The floor and tail wall of a small flail vehicle's hull keep out stones and stumps, 195 mm above rough ground, and carry a 38 kg battery. Measured from the middle of the floor's front edge, on its underside, with left as seen from in front of the vehicle, the hull's side walls have their inner faces 397 mm to each side, the tail's outer face lies 1,730 mm back and the deck's underside 272 mm up; M8 studs for equipment stand at ±65 (247 and 297 back), ±80 (351 and 979), ±71 (1,155 and 1,265) and 155 to the left (490 and 750), and 22 mm panel fittings sit in the tail 217 up at ±195 and 140 up at 195 to the left. A recovery pull of 4,000 N acts on the tail at either of two lengthwise bulkheads, 236 mm from the middle; 20 are needed a year.

This sheet is scraped and struck from below, so I choose wear steel of 450 HB, 2.5 mm thick, which keeps it near 31 kg. Floor and tail are one laser-cut blank with a single fold, so no seam lies along the lower rear edge, where the hull drags over a bank. Hard plate cracks in a tight bend; the inside radius is 8 mm, about three times the thickness.

The blank is 794 mm wide and fits between the side walls, which close its edges by welding. Fourteen 9 mm holes take weld studs from below, so the equipment needs no loose bolts through the floor. The tail has three 22.3 mm holes for the panel fittings. I add no ribs: the bulkheads stand on the floor and meet the tail where the recovery pull comes in.

The part in build123d (millimetres):

```python
"""Belly."""

import math
from build123d import *

def sin(a):
    return math.sin(math.radians(a))


def cos(a):
    return math.cos(math.radians(a))


def tan(a):
    return math.tan(math.radians(a))


def polar(r, a, centre=(0, 0)):
    return centre[0] + r * cos(a), centre[1] + r * sin(a)


def bearing_of(p, q):
    """The direction from p to q, in degrees."""
    return math.degrees(math.atan2(q[1] - p[1], q[0] - p[0]))


def corners(a, b):
    return [(i * a / 2, j * b / 2) for i in (-1, 1) for j in (-1, 1)]


SIDES = (1, -1)
CLEAR = {3: 3.4, 5: 5.5, 6: 6.6, 8: 9, 10: 11, 12: 13.5}
STUD_HEAD = (26, 2)
HOOP_R = 305
HOOP_W = 30
HOOP_PITCH = 95
HOOP_WALL = 1.5  # box section
HOOP_FLAT = HOOP_W / 2 - 2 * HOOP_WALL
CLEAT_H = 18
CLEAT_T = 4
CLEAT_SWEEP = 27
CLEAT_BEND = 8
WHEEL_W = 2 * HOOP_PITCH + HOOP_W
CLEAT_NEAR = (HOOP_FLAT * tan(CLEAT_SWEEP) + CLEAT_T / cos(CLEAT_SWEEP), (HOOP_PITCH - HOOP_FLAT) * tan(CLEAT_SWEEP))
CLEAT_LEAD = sum(CLEAT_NEAR) / 2  # the point leads by this, so that the cleat sits on all three hoops
CLEAT_SEAT = math.sqrt(HOOP_R**2 - (CLEAT_LEAD - CLEAT_NEAR[0]) ** 2)
CLEAT_TIP = (CLEAT_SEAT + CLEAT_H, WHEEL_W / 2 * tan(CLEAT_SWEEP) + CLEAT_T * cos(CLEAT_SWEEP) - CLEAT_LEAD)
AXLE_Z = math.hypot(*CLEAT_TIP)
CHAIN_PITCH = 19.05
CHAIN_LINKS = 70
PINION_N = 14
SPROCKET_N = 35
SNUBBER_D = 47
SNUBBER_OFF = 250
POST_W, POST_T, POST_BEND, POST_FOOT = 40, 4, 8, 40


def pitch_radius(teeth):
    return CHAIN_PITCH / 2 / sin(180 / teeth)


def chain_centres():
    """The distance at which the chain closes over both sprockets, and the slope of its runs."""
    c = 450
    for _ in range(6):
        a = math.degrees(math.asin((pitch_radius(SPROCKET_N) - pitch_radius(PINION_N)) / c))
        c = (CHAIN_LINKS - PINION_N * (0.5 - a / 180) - SPROCKET_N * (0.5 + a / 180)) * CHAIN_PITCH / 2 / cos(a)
    return c, a


CHAIN_C, CHAIN_SLOPE = chain_centres()
CHAIN_PLATE_H = 16.1
SNUBBER_Z = AXLE_Z + SNUBBER_OFF * tan(CHAIN_SLOPE) + (pitch_radius(PINION_N) + CHAIN_PLATE_H / 2 + SNUBBER_D / 2) / cos(CHAIN_SLOPE)
SHIELD_TOP, SHIELD_SLOPE, SHIELD_L, SHIELD_T = (1083, 759), 37, 565, 4
APRON_W = 790
APRON_L = 190
LIP_ANGLE = 50
LIP_L = 24
LIP_BEND = 12
MOUNT_H = 20
MOUNT_DEPTH = SHIELD_T + STUD_HEAD[1]
FRAME_DEPTH = MOUNT_DEPTH + MOUNT_H


def on_shield(s, depth=0):
    return polar(depth, 270 + SHIELD_SLOPE, polar(s, 180 + SHIELD_SLOPE, SHIELD_TOP))


def shield_s(z, depth):
    """How far down the slope the line at that depth comes to height z."""
    return (on_shield(0, depth)[1] - z) / sin(SHIELD_SLOPE)


HULL_X = 400
HULL_T = 3
HULL_BEND = 6
FLOOR_Z = 195
DECK_Z = 467
SKIN_T, BELLY_BEND = 2.5, 8  # belly and nose; the belly is wear plate, like the shield
TAIL_Y = 2400  # the battery lies behind the rear axle, and balances the lifted head on slopes to 22 degrees
WALL_X = HULL_X - HULL_T
FLOOR = FLOOR_Z + SKIN_T
NOSE_S = shield_s(DECK_Z, FRAME_DEPTH)
NOSE = [on_shield(NOSE_S, FRAME_DEPTH), on_shield(SHIELD_L - 5, FRAME_DEPTH), (610, 255), (670, FLOOR_Z)]
BELLY = [NOSE[-1], (TAIL_Y, FLOOR_Z), (TAIL_Y, DECK_Z)]
LID_T = 2
SWITCH_X = 195
SWITCH_Z = 412
CHARGE_Z = 335
SWITCH_HOLE = 22.3
ARM_L = 750
ARM_H = 160
ARM_R = 50
ARM_T = 3
BAND_W = 90
FACET_TILT, FACET_OFF, ROOT_OFF, BAND_TAIL = 11, 80, 72, 40
ARM_SPAN = ARM_L + ROOT_OFF - FACET_OFF  # the arm's outline repeats, turned, about half of this
ARM_B = ARM_H / 2 - ARM_R
ARM_NOSE = [(-(FACET_OFF - ARM_R + b * sin(FACET_TILT)) / cos(FACET_TILT), b) for b in (ARM_B, -ARM_B)]
ARM_CENTRES = ARM_NOSE + [(ARM_SPAN - a, -b) for a, b in ARM_NOSE]
PACK_Y = 1880
PACK_BOLTS = corners(142, 110)
TROUGH_LIP_L = 200
TROUGH = (58, 28)
TROUGH_T = 2
BAY = 380
COAMING_W = 25
BAY_LID = BAY + 2 * COAMING_W + 8
BAY_SKIRT = (BAY - 6, 18)
BAY_BEND = 3
SINK_Y = (1005, 1665)
SINK_STUDS = [(x, y) for x in (-80, 80) for y in (SINK_Y[0] + 16, SINK_Y[1] - 16)]
RESISTOR_AT = (-155, 1290)
RESISTOR_BOLTS = [(0, -130), (0, 130)]
BOX_Y = 942
BOX_MOUNTS = corners(130, 50)
PACK_STUDS = [(x, PACK_Y + y) for x, y in PACK_BOLTS]
BELLY_STUDS = {25: SINK_STUDS + PACK_STUDS + [(RESISTOR_AT[0] + x, RESISTOR_AT[1] + y) for x, y in RESISTOR_BOLTS], 10: [(x, BOX_Y + y) for x, y in BOX_MOUNTS]}
TAIL_HOLES = [(s * SWITCH_X, SWITCH_Z, SWITCH_HOLE) for s in SIDES] + [(SWITCH_X, CHARGE_Z, SWITCH_HOLE)]  # from behind


def run_through(points, t, r):
    """Straights and bend angles, in turn, of a sheet whose underside runs through the points."""
    ways = [bearing_of(p, q) for p, q in zip(points, points[1:])]
    run = [math.dist(*points[:2])]
    for k in range(1, len(ways)):
        angle = (ways[k] - ways[k - 1] + 180) % 360 - 180
        setback = (r + t * (angle > 0)) * tan(abs(angle) / 2)
        run[-1] -= setback
        run += [angle, math.dist(*points[k:k + 2]) - setback]
    return run


def run_line(run, radius, height=0):
    """A line of straights and arcs in the xz plane; radius(angle) is that of a bend at height 0."""
    p, way = (0, height), 0
    with BuildLine(Plane.XZ) as line:
        for k, size in enumerate(run):
            if k % 2:
                r = math.copysign(radius(size), size) - height
                centre = polar(r, way + 90, p)
                q = polar(r, way + size - 90, centre)
                ThreePointArc(p, polar(r, way + size / 2 - 90, centre), q)
                way += size
            else:
                q = polar(size, way, p)
                Line(p, q)
            p = q
    return line.wire(), Vector(p[0], 0, p[1])


def folded(run, t, r, width):
    """Sheet that starts along +x with its underside on z = 0; positive angles fold up."""
    (under, a), (over, b) = (run_line(run, lambda angle: r + t * (angle > 0), h) for h in (0, t))
    with BuildPart() as part:
        edge = Face(Wire([*under.edges(), Edge.make_line(a, b), *over.edges(), Edge.make_line((0, 0, t), (0, 0, 0))]))
        extrude(edge.moved(Pos(0, -width / 2, 0)), amount=width, dir=(0, 1, 0))
    return part.part


def pierced(shape, places, d, t):
    with BuildPart() as part:
        add(shape)
        with Locations(*places):
            Cylinder(d / 2, 4 * t, mode=Mode.SUBTRACT)
    return part.part


NOSE_RUN = run_through(NOSE, SKIN_T, HULL_BEND)
NOSE_RUN[-1] += SKIN_T * sin(bearing_of(*NOSE[-2:]))  # leaves a vee for the weld to the belly
CLEAT_POINTS = [(-WHEEL_W / 2, WHEEL_W / 2 * tan(CLEAT_SWEEP)), (0, 0), (WHEEL_W / 2, WHEEL_W / 2 * tan(CLEAT_SWEEP))]
BAND_START = (ARM_CENTRES[3][0] - BAND_TAIL, ARM_H / 2)
POST_H = SNUBBER_Z + POST_W / 2 - FLOOR
FOLDS = {  # run, thickness, inside radius, width
    "Belly": (run_through(BELLY, SKIN_T, BELLY_BEND), SKIN_T, BELLY_BEND, 2 * WALL_X),
    "Nose": (NOSE_RUN, SKIN_T, HULL_BEND, 2 * WALL_X),
    "Cleat": (run_through(CLEAT_POINTS, CLEAT_T, CLEAT_BEND), CLEAT_T, CLEAT_BEND, CLEAT_H),
    "Apron": ([APRON_L, LIP_ANGLE, LIP_L], SHIELD_T, LIP_BEND, APRON_W),
    **dict.fromkeys(("Arm band", "Idler band"), ([BAND_START[0] - ARM_NOSE[0][0], 90 + FACET_TILT, math.dist(*ARM_NOSE), 90 - FACET_TILT, BAND_TAIL], ARM_T, ARM_R - ARM_T, BAND_W)),
    "Snubber post": (run_through([(0, 0), (POST_H, 0), (POST_H, POST_FOOT)], POST_T, POST_BEND), POST_T, POST_BEND, POST_W),
    "Hose guard": (run_through([(0, 0), (TROUGH[0], 0), TROUGH], TROUGH_T, 2 * TROUGH_T), TROUGH_T, 2 * TROUGH_T, TROUGH_LIP_L),
    "Battery lid": (run_through([(0, 0), (BAY_LID / 2, 0), (BAY_LID / 2, BAY_SKIRT[1])], LID_T, BAY_BEND), LID_T, BAY_BEND, BAY_SKIRT[0]),  # from the middle to one skirt
}

studs = [(y - BELLY[0][0], -x, 0) for places in BELLY_STUDS.values() for x, y in places]
with BuildPart() as part:
    add(pierced(folded(*FOLDS["Belly"]), studs, CLEAR[8], SKIN_T))
    with BuildSketch(Plane.YZ.offset(TAIL_Y - BELLY[0][0])):
        for x, z, d in TAIL_HOLES:
            with Locations((x, z - FLOOR_Z)):
                Circle(d / 2)
    extrude(amount=-SKIN_T, mode=Mode.SUBTRACT)

result = part.part
```
